Rear frame piece of a 59 mm motor unit. z = 0 is the joint with the motor housing, motor side positive.

- Motor housing: bore 50.04; M2 threads on 53.5 at 35°, 155°, 275°; 2 mm dowel at 205°.
- Bearing 27 × 4, top at 10.8, on a 1.2 mm spring (24 N). Windings, bore 37.6, end at 9.3; rotor at 11.3.
- Brake 42 × 8, 0.4 N m, seat at 4.9; M2 on 37 from 45°. Shaft 20.
- Encoder board 42.4 across, seat at −6; M2 on 47 from 105°.
- Driver board, seat at −11; M2 on 48.6 from 45°.
- Both boards: 2 mm dowels at radius 24.6, 18° and 265°.
- Cover: 56 mm bore, edge at −9.5; M2 on 50.6 at 0° and 180°, seats at −11.
- Capacitor 8.5 × 13.6, lying across radius 23.1 at 74°, on the driver.
- Leads: five at 135°, two at 322°.

Screws in threes are evenly spaced. Dry, warm. 1,500 a year.

Bearing seat and pilots must share one axis, so the body is turned from 6061-T6 and the pockets are then milled. A casting would need all these faces cut anyway.

A 50.01 mm spigot centres the piece in the motor housing. The dowel's hole is therefore 2.1 mm and only sets the angle. The bearing boss is 31 mm across, which lets it stand inside the windings. Its seat is 5.2 deep for bearing and spring, on a 0.7 mm lip.

The brake sits in a 43 mm cavity under a 3.7 mm wall, thick enough for its M2 threads. Two milled channels, 13 and 7 mm wide, bring the leads past it.

The face inside the rim is sunk 3.2 mm and leaves round-ended posts under the driver's and cover's screws, so the driver's parts have room. The capacitor's pocket is 8.7 mm wide and opens the rim beside it. Screw heads are sunk to leave 3 mm of metal under them.

The model, in build123d:

```python
"""Brake housing."""

import math
from build123d import *

LENGTH = 71.68
MOUNT_DEPTH = 9
RING_H = 11
BRIM_T = 3
BARREL_D = 59
HOUSING_L = 28
BRAKE_HOUSING_L = 9.5
Z_MOUNT = LENGTH - MOUNT_DEPTH
Z_RING = Z_MOUNT - RING_H
Z_HOUSING = Z_RING - BRIM_T
Z_SEAM = Z_HOUSING - HOUSING_L
EDGE, LEAD, POCKET_R = 0.2, 0.3, 1.6  # broken edge, lead-in, corner of a milled pocket
SLIP = 0.03
BOND = 0.04
SEAT = 0.01
PITCH = {2: 0.4, 2.5: 0.45, 3: 0.5}
CLEAR = {2: 2.2, 2.5: 2.6}
DRILL_ON = 3  # pitches drilled past a blind thread
POINT = 140  # drill point
PIN_D = 2
CORD_GROOVE_DEPTH = 0.6


def ring_of(pcd, count, start=0):
    """Centres of evenly spaced holes."""
    return [polar(pcd / 2, start + 360 * k / count) for k in range(count)]


def polar(r, angle, across=0):
    """The point r out along angle, and across to the left of that line."""
    c, s = math.cos(math.radians(angle)), math.sin(math.radians(angle))
    return r * c - across * s, r * s + across * c


FLEX_SUNK = 1.2
REAR_BEARING = (20, 27, 4)
STATOR_D = 50
STACK_L = 9
WINDING_H = 3
ROTOR_OVER = 1
WINDING_ROOM = 0.7
PARTITION_T = 1.2
WELL_Z = -FLEX_SUNK - CORD_GROOVE_DEPTH
PARTITION_Z = WELL_Z - PARTITION_T
STACK_TOP = PARTITION_Z - WINDING_ROOM - WINDING_H
Z_STACK = Z_HOUSING + STACK_TOP - STACK_L
Z_ROTOR = Z_STACK - ROTOR_OVER
SHAFT_SHOULDER_D = 22
SHAFT_SHOULDER_T = 0.5
Z_REAR = Z_ROTOR - SHAFT_SHOULDER_T - REAR_BEARING[2]
SPRING_H = 1.2
REAR_BOSS_D, REAR_LIP_T, REAR_WALL_T, CAVITY_D = 31, 0.7, 3.7, 43
Z_BRAKE = Z_REAR - SPRING_H - REAR_LIP_T
COVER_BORE, RIM_H, RIM_BORE, RIM_RELIEF, POST_D = 56, 1.5, 54, 3.2, 5
RIM_Z = -BRAKE_HOUSING_L - RIM_H
HOUSING_PCD = 53.5
HOUSING_SCREW_GRIP = 3
HEAD_BORE_D = 4.1
HOUSING_SCREW_ANGLE, HOUSING_PIN_ANGLE, HOUSING_PIN_L = 35, 205, 6
HOUSING_PIN_HOLE = 2.1  # the spigot centres the brake housing, and the pin only clocks it
HOUSING_SCREWS, HOUSING_PIN = ring_of(HOUSING_PCD, 3, HOUSING_SCREW_ANGLE), polar(HOUSING_PCD / 2, HOUSING_PIN_ANGLE)
PHASE_ANGLE, LEAD_ANGLE, CHANNEL_IN, CHANNEL_OUT, CHANNEL_R = 135, 322, 19.5, 26.7, 2.75  # cable ways
CHANNELS = [(PHASE_ANGLE, 13), (LEAD_ANGLE, 7)]  # the motor's and the brake's: angle, width
POST_ANGLE = 45
EAR_ANGLE = 105
BRAKE_SCREWS = ring_of(37, 3, POST_ANGLE)
ENCODER_T = 1
BOARD_GAP = 4
EAR_D = 6
EAR_ROOM = 0.3
BOARD_THREAD_DEPTH = 5.2
DRIVER_SCREWS, ENCODER_SCREWS = ring_of(48.6, 3, POST_ANGLE), ring_of(47, 3, EAR_ANGLE)
Z_DRIVER_TOP = Z_SEAM + RIM_Z
Z_ENCODER = Z_DRIVER_TOP + BOARD_GAP
BOARD_PINS = [polar(24.6, angle) for angle in (18, 265)]
BOARD_PIN_IN = 4.2
PIN_EAR_D = 4.4
CAN_D = 8
CAN_L = 11.5
CAN_LEAD_D = 0.6
CAN_LEAD_L = 1.5
CAN_R = 23.1
CAN_ANGLE = 74
CAN_SPAN, CAN_ROOM, CAN_END_ROOM = CAN_L + CAN_LEAD_L + CAN_LEAD_D, 0.35, 0.8
CAN_ROOM_W = CAN_D + 2 * CAN_ROOM
COVER_PCD = 50.6
COVER_SCREWS = ring_of(COVER_PCD, 2)


class Round(float):
    """A corner radius in place of a chamfer."""


REAR_TOP, REAR_WALL, EAR_Z = Z_REAR + REAR_BEARING[2] - Z_SEAM, Z_BRAKE - Z_SEAM, Z_ENCODER + ENCODER_T - Z_SEAM
BRAKE_HOUSING_OUT = [(REAR_BOSS_D, REAR_TOP, EDGE), (REAR_BOSS_D, REAR_WALL + REAR_WALL_T), (STATOR_D + BOND - SLIP, REAR_WALL + REAR_WALL_T, 0.5),
                     (STATOR_D + BOND - SLIP, 0), (BARREL_D, 0, LEAD), (BARREL_D, -BRAKE_HOUSING_L, 0.1),
                     (COVER_BORE - SLIP, -BRAKE_HOUSING_L), (COVER_BORE - SLIP, RIM_Z, LEAD)]
BRAKE_HOUSING_IN = [(REAR_BEARING[1] + SEAT, REAR_TOP, LEAD), (REAR_BEARING[1] + SEAT, REAR_WALL + REAR_LIP_T), (SHAFT_SHOULDER_D, REAR_WALL + REAR_LIP_T, 0.1),
                    (SHAFT_SHOULDER_D, REAR_WALL, 0.1), (CAVITY_D, REAR_WALL), (CAVITY_D, RIM_Z, EDGE)]


def half_section(outside, inside):
    """The section of a turned piece on one side of its axis, with its chamfers and radii."""
    corners = [*outside, *reversed(inside)]
    with BuildSketch(Plane.XZ) as section:
        Polygon(*[(d / 2, z) for d, z, *_ in corners], align=None)
        for d, z, size in (c for c in corners if len(c) == 3):
            corner = section.vertices().sort_by_distance((d / 2, z, 0))[0]
            (fillet if isinstance(size, Round) else chamfer)(corner, size)
    return section.sketch


def drill_section(d, depth):
    """A blind hole down from z = 0, with the drill's point."""
    with BuildSketch(Plane.XZ) as section:
        Polygon((0, 0), (d / 2, 0), (d / 2, -depth), (0, -depth - d / 2 / math.tan(math.radians(POINT / 2))), align=None)
    return section.sketch


def blind_hole(d, depth):
    with BuildPart(mode=Mode.PRIVATE) as hole:
        revolve(drill_section(d, depth), Axis.Z)
    return hole.part


def tapped_hole(d, depth):
    """A blind thread down from z = 0, with the tap drill's hole under it."""
    with BuildPart(mode=Mode.PRIVATE) as hole:
        revolve(drill_section(d - PITCH[d], depth + DRILL_ON * PITCH[d]), Axis.Z)
        Cylinder(d / 2, depth, align=HANG)
    return hole.part


def down(points, z):
    """Places for holes and screws that go down from height z."""
    return [Location((x, y, z)) for x, y in points]


def up(points, z):
    """Places for holes and screws that go up from height z."""
    return [Location((x, y, z), (180, 0, 0)) for x, y in points]


HANG = (Align.CENTER, Align.CENTER, Align.MAX)


def channel_outlines(start=CHANNEL_IN, end=CHANNEL_OUT, corner=CHANNEL_R):
    with BuildSketch() as outlines:
        for angle, width in CHANNELS:
            with Locations(Location(polar((start + end) / 2, angle), angle)):
                RectangleRounded(end - start, width, corner)
    return outlines.sketch


def can_room_outline(r=CAN_R):
    with BuildSketch() as outline:
        with Locations(Location(polar(r, CAN_ANGLE), CAN_ANGLE)):
            RectangleRounded(CAN_ROOM_W, CAN_SPAN + 2 * CAN_END_ROOM, POCKET_R)
    return outline.sketch


def tab_outlines(points, width, inward):
    """Round-ended tabs or notches on the points, which run radially inward or outward."""
    with BuildSketch() as outlines:
        for x, y in points:
            with Locations(Location((x, y), math.degrees(math.atan2(y, x)))):
                Circle(width / 2)
                Rectangle(6, width, align=(Align.MAX if inward else Align.MIN, Align.CENTER))
    return outlines.sketch


def ear_outlines(room):
    """The encoder board's ears for its screws and dowels, or their seats."""
    return tab_outlines(ENCODER_SCREWS, EAR_D + 2 * room, inward=True) + tab_outlines(BOARD_PINS, PIN_EAR_D + 2 * room, inward=True)


def rim_relief_outline():
    """The face inside the rim is sunk, and leaves three round-ended posts for the driver and two for the cover."""
    posts = tab_outlines(DRIVER_SCREWS + COVER_SCREWS, POST_D, inward=False)
    with BuildSketch() as outline:
        Circle(RIM_BORE / 2)
        add(posts, mode=Mode.SUBTRACT)
        offset(amount=-POCKET_R)
        offset(amount=POCKET_R)
    return outline.sketch


HOUSING_PIN_DEPTH, BOARD_PIN_DEPTH = HOUSING_PIN_L / 2 + 0.8, BOARD_PIN_IN + 0.6

channels, relief, ears, can_room = channel_outlines(), rim_relief_outline(), ear_outlines(EAR_ROOM), can_room_outline()
rim_gap = can_room_outline(RIM_BORE / 2)  # the rim is open beside the capacitor
with BuildPart() as housing:
    revolve(half_section(BRAKE_HOUSING_OUT, BRAKE_HOUSING_IN), Axis.Z)
    extrude(channels, REAR_TOP, both=True, mode=Mode.SUBTRACT)
    for outline, depth in ((relief, RIM_RELIEF), (ears, EAR_Z - RIM_Z), (can_room, CAN_ROOM_W), (rim_gap, RIM_H)):
        with BuildSketch(Plane.XY.offset(RIM_Z)):
            add(outline)
        extrude(amount=depth, mode=Mode.SUBTRACT)
    with Locations(*up(HOUSING_SCREWS, RIM_Z)):
        CounterBoreHole(CLEAR[2] / 2, HEAD_BORE_D / 2, -RIM_Z - HOUSING_SCREW_GRIP)
    with Locations(*down(BRAKE_SCREWS, REAR_TOP)):
        Hole(2 / 2)
    with Locations(*up(DRIVER_SCREWS + COVER_SCREWS, RIM_Z), *up(ENCODER_SCREWS, EAR_Z)):
        add(tapped_hole(2, BOARD_THREAD_DEPTH), mode=Mode.SUBTRACT)
    with Locations(*down([HOUSING_PIN], 0)):
        add(blind_hole(HOUSING_PIN_HOLE, HOUSING_PIN_DEPTH), mode=Mode.SUBTRACT)
    with Locations(*up(BOARD_PINS, EAR_Z)):
        add(blind_hole(PIN_D, BOARD_PIN_DEPTH), mode=Mode.SUBTRACT)

result = housing.part
```
